Design the plate that carries one end of a climber's drive. Two are used, one on the inner side of each column, 600 a year in all. One shape for both sides would save a drawing.

Datum: the drive shaft's axis; "down" runs along the column. The column's side face lies 31 to 91 mm in front. Cover bars occupy its front 12 mm.

- Shaft: 20 mm. It comes in from behind with pulley and bearing units fitted. The units' M10 bolts sit 45 mm above and below.
- Flywheel axle: M10 ends, 24 mm behind, 285 mm down. It must move away from the shaft to tension a belt.
- Chain idler: M10 bolt, 681 mm down, adjustable by 6 mm each way.
- Brake pivot: M8 screw, 128 mm behind, 225 mm down.
- Speed sensor: M8 barrel, 44 mm behind, 44 mm down.

The rear cover leaves 149 mm behind the shaft. The bearing units bolt to the plate's outer face. Chain pull loads the bearing unit with up to 1.8 kN downward, 15 mm outside that face.

The main loads run parallel to the plate and close to it, so a thin plate will do. I use 4 mm S235: 1.8 kN on two M10 bolts gives 1,800 / (2 × 10 × 4) = 22.5 MPa of bearing pressure. Bending counts for more. The load acts 17 mm from the plate's mid-plane, so the bolts, 90 mm apart, push and pull with 1,800 × 17 / 90 = 340 N. They sit 31 mm behind the column, and the plate above the shaft's slot is 53 mm high: 340 × 31 / (53 × 4² / 6) = 75 MPa. The steel yields at 235 MPa, which leaves room for the belt's pull too.

The plate overlaps the column by 43 mm for welding and stays 5 mm clear of the cover bars. Behind the column it is narrow at the idler and widens only to reach the brake pivot, 142 mm behind the shaft.

The shaft's slot is 24 mm wide and open at the rear edge, so the assembled drive slides straight in. The flywheel axle has a 10.5 mm slot running down and back at 45°, also open. Sliding the axle along it tightens the belt, and the whole flywheel can come out the same way. The idler gets a short closed slot along the column.

Every hole is in both plates, although pivot and sensor each use only one. Laser cutting makes the spare holes almost free. The plate is powder-coated after welding.

The model, in CadQuery:

```python
"""Side plate.

Y runs back from the column's front face and Z up along the column from its foot.
The drive shaft's axis, the brief's datum, is at Y = 91, Z = 880.
"""

import cadquery as cq

CLEAR = {4: 4.5, 5: 5.5, 6: 6.6, 8: 9, 10: 11}
PITCH, TEETH, LINKS = 9.525, 27, 170  # ANSI 35 roller chain
SHAFT_D = 20
SHAFT_V = 91
SHAFT_U, SIDE_T = 880, 4
IDLER_U = SHAFT_U - (LINKS - TEETH) / 2 * PITCH
UNIT_BOLTS = (-45, 45)
BELT_SPAN = 285
SENSOR = (44, -44)
FLY_V = 115
FLY_U = SHAFT_U - BELT_SPAN
ARC_PIVOT = (104, 60)


def outline(*corners):
    """A flat shape through corners (a, b) or (a, b, radius)."""
    points = [c[:2] for c in corners]
    shape = cq.Sketch().polygon(points + points[:1])
    for a, b, radius in (c for c in corners if len(c) == 3):
        shape = shape.reset().vertices(cq.selectors.NearestToPointSelector((a, b, 0))).fillet(radius)
    return shape.reset()


pivot = (FLY_V + ARC_PIVOT[0], FLY_U + ARC_PIVOT[1])
low, high, edge = IDLER_U - 32, SHAFT_U + 65, SHAFT_V + 26
plate = cq.Workplane("YZ").placeSketch(
    outline((17, low, 4), (edge, low, 10), (edge, 430, 30), (pivot[0] + 14, pivot[1] - 20, 10),
            (pivot[0] + 14, pivot[1] + 20, 10), (edge, high, 10), (17, high, 4))
).extrude(SIDE_T / 2, both=True)

fly_slot = (cq.Location((FLY_V, FLY_U, 0), (0, 0, 1), -45) * cq.Location((54, 0, 0))).toTuple()[0]
openings = (
    cq.Workplane("YZ")
    .pushPoints([(SHAFT_V + 60, SHAFT_U)])
    .slot2D(120 + SHAFT_D + 4, SHAFT_D + 4)
    .pushPoints([fly_slot[:2]])
    .slot2D(120 + 10.5, 10.5, -45)  # the axle slides out to tension the belt
    .pushPoints([(SHAFT_V, IDLER_U)])
    .slot2D(12 + 10.5, 10.5, 90)  # the idler slides down to tension the chain
    .pushPoints([(SHAFT_V, SHAFT_U + u) for u in UNIT_BOLTS])
    .circle(CLEAR[10] / 2)
    .pushPoints([pivot, (SHAFT_V + SENSOR[0], SHAFT_U + SENSOR[1])])
    .circle(8.4 / 2)
    .extrude(SIDE_T, both=True)
)

result = plate.cut(openings)
```
